- Moving half of small folding scissors, pressed by the thumb with up to 50 N.
- Datum: its rivet, a 2.4 mm shoulder; x to the thumb end, z up from the lever's lower face. The fixed blade lies on top and cuts from 3.5 to 20.6 mm on the -x side.
- Scissors shut: the handle's axle is at (28, 0.5), with a spring coil and a collar 8.8 mm across round it. The lever must stop on the collar. The handle's edge runs along y -7.2, and the thumb presses from outside it, toward +y.
- The spring's toe pushes toward -y at about (11, 5), to reopen the scissors.
- Stowed, the lever is turned 171° and lies along the fixed blade. Above it a file reaches to x 23, and from z 6.5 an opener reaches to x 27.
- Wet and salty use; 200,000 a year.

The lever carries a cutting edge, a cam for the spring and a pad for the thumb, all in one sheet. It is stamped from 1.5 mm stainless 420, with the pad bent up, then hardened and ground.

The blade reaches 20 mm from the rivet. Its 55° edge lies on the upper face, against the fixed blade. The hole is 2.5 mm, 0.1 over the shoulder.

On the thumb side the lever has to pass the axle. A straight edge at y -3.9 runs 4.4 mm from the axle's centre, so it lands on the collar when the scissors shut. A hump at (11, 5) takes the spring's toe.

The pad is 10.5 mm long and 5.5 mm high, with its outer face at y -10, so it stands 2.8 mm outside the handle when shut. It starts 24.5 mm from the rivet, past the end of the file, and stays 1 mm below the opener. Both let it stow. The bend is 2.25 mm inside, 1.5 thicknesses, so that it doesn't crack.

The part in CadQuery (millimetres):

```python
"""Scissor lever."""

from math import radians, sin, tan
import cadquery as cq

SCISSOR_T = 1.5
LEVER_HOLE = 2.5
THUMB_FROM, THUMB_TO, THUMB_Y, THUMB_W, THUMB_R = 24.5, 35, -10, 5.5, 2.25  # the pad is bent at 1.5 thicknesses
THUMB_ROOT = THUMB_Y + THUMB_R + SCISSOR_T
LEVER = [(THUMB_TO, THUMB_ROOT), (THUMB_TO, -3.9, 1), (26, -3.9, 5), (19, -0.8, 8), (11, 5, 1), (6.3, 1, 3), (2, 5.4, 5), (-11, 5, 18),
         (-19.8, -2.9, 0.4), (-3.3, -1.5, 0.6), (-1.8, -4.6, 3), (4, -7.7, 6), (20.7, -9.5, 0.6), (23.2, THUMB_ROOT, 0.6)]
LEVER_SLOT = [(7.2, -6.15, 0.5), (17.4, -7.25, 0.5), (15.6, -5, 0.8), (9, -4.3, 0.8)]  # web of 1.2 thicknesses
LEVER_BEVEL = [(-21, -3), (-3.8, -1.55)], SCISSOR_T + 0.1, -55


def outline(workplane, corners):
    """A closed line through the corners, rounded where they have a radius."""
    points = [cq.Vector(*c[:2]) for c in corners]
    for i, corner in enumerate(corners):
        point = points[i]
        back = (points[i - 1] - point).normalized()
        ahead = (points[(i + 1) % len(points)] - point).normalized()
        radius = corner[2] if len(corner) > 2 else 0
        half = back.getAngle(ahead) / 2
        start = point + back * (radius / tan(half))
        workplane = workplane.lineTo(start.x, start.y) if i else workplane.moveTo(start.x, start.y)
        if radius:
            middle = point + (back + ahead).normalized() * (radius / sin(half) - radius)
            end = point + ahead * (radius / tan(half))
            workplane = workplane.threePointArc((middle.x, middle.y), (end.x, end.y))
    return workplane.close()


def bevel(edge, z, angle, thick):
    """The cutter for a bevel: the metal left of the edge rises from z at the angle, or falls if that is negative."""
    start, end = (cq.Vector(x, y, z) for x, y in edge)
    along, slope = end - start, tan(radians(angle))
    rise = thick - z + 0.1 if angle > 0 else -z - 0.1
    across = cq.Plane(origin=start, xDir=cq.Vector(0, 0, 1).cross(along), normal=along)
    return (
        cq.Workplane(across)
        .polyline([(-0.3, -0.3 * slope), (rise / slope, rise), (-0.3, rise)])
        .close()
        .extrude(along.Length)
    )


# The thumb pad, bent up from the sheet
thumb = outline(
    cq.Workplane("YZ", origin=(THUMB_FROM, 0, 0)),
    [(THUMB_ROOT + 0.1, 0), (THUMB_Y, 0, THUMB_R + SCISSOR_T), (THUMB_Y, THUMB_W), (THUMB_Y + SCISSOR_T, THUMB_W),
     (THUMB_Y + SCISSOR_T, SCISSOR_T, THUMB_R), (THUMB_ROOT + 0.1, SCISSOR_T)],
).extrude(THUMB_TO - THUMB_FROM)

lever = (
    outline(cq.Workplane("XY"), LEVER)
    .extrude(SCISSOR_T)
    .cut(outline(cq.Workplane("XY"), LEVER_SLOT).extrude(SCISSOR_T))
    .cut(cq.Workplane("XY").circle(LEVER_HOLE / 2).extrude(SCISSOR_T))
    .union(thumb)
    .cut(bevel(*LEVER_BEVEL, SCISSOR_T))
)

result = lever
```
